M8 bolts clamp a mast carriage down through a flat rectangular steel tube, 35 wide, 18 high and 3 thick in the wall. Tightened to the 8 kN we specify, they would squash it.

Design an insert that carries this clamp force from the tube's top face to its bottom face at each bolt. It must stay put when the bolts are out, and both faces must be flush, since plates lie on them. The holes in the tube will be cut to suit your outside size. There are eight bolts in a machine, so 400 inserts a year.

The insert has to be as long as the tube is high, strong enough in compression, and fixed with nothing proud of either face. A plain length of S235 tube meets the first two needs, and a weld to the steel bearer fixes it.

The bore is 9 mm, the normal clearance for M8. At 12 mm outside, the ring's area is π/4 × (12² − 9²) = 49 mm². The 8 kN clamp then gives 162 MPa, under the steel's 235. A thinner wall would soon use up that margin, and a thicker one would only need larger holes in the bearer.

It is sawn square to 18 mm, so that it ends level with both faces. With 400 a year, a cut from stock tube is much cheaper than a turned bush, and no shoulder is needed because the weld holds it in place. Cut the bearer's holes to 12.2 mm and countersink them at 90° to 16 mm from outside: the weld lies in the countersink and is ground level with the face.

The model, in build123d:

```python
"""Bearer sleeve."""

from functools import cache
from build123d import *

CLEAR = {3: 3.4, 4: 4.5, 5: 5.5, 6: 6.6, 8: 9, 10: 11}  # clearance holes, ISO 273 medium
SLEEVE_D = 12
BEARER_H = 18


def on_z(z):
    return Plane.XY.offset(z)


def bosses(plane, spots, d, height):
    """Round bosses that stand on the plane."""
    with Locations(*[plane.location * Pos(*s) for s in spots]):
        Cylinder(d / 2, height, align=(Align.CENTER, Align.CENTER, Align.MIN))


def holes(plane, spots, d, depth, sunk=0):
    """Holes from the plane into the piece behind it; sunk is the diameter of a 90 degree countersink."""
    with Locations(*[plane.location * Pos(*s) for s in spots]):
        Cylinder(d / 2, depth, align=(Align.CENTER, Align.CENTER, Align.MAX), mode=Mode.SUBTRACT)
        if sunk:
            Cone(d / 2, sunk / 2, (sunk - d) / 2, align=(Align.CENTER, Align.CENTER, Align.MAX), mode=Mode.SUBTRACT)


CENTRE = [(0, 0)]


@cache
def ring(bore, outside, length):
    with BuildPart() as tube:
        bosses(on_z(0), CENTRE, outside, length)
        if bore:
            holes(on_z(length), CENTRE, bore, length)
    return tube.part


result = ring(CLEAR[8], SLEEVE_D, BEARER_H)
```
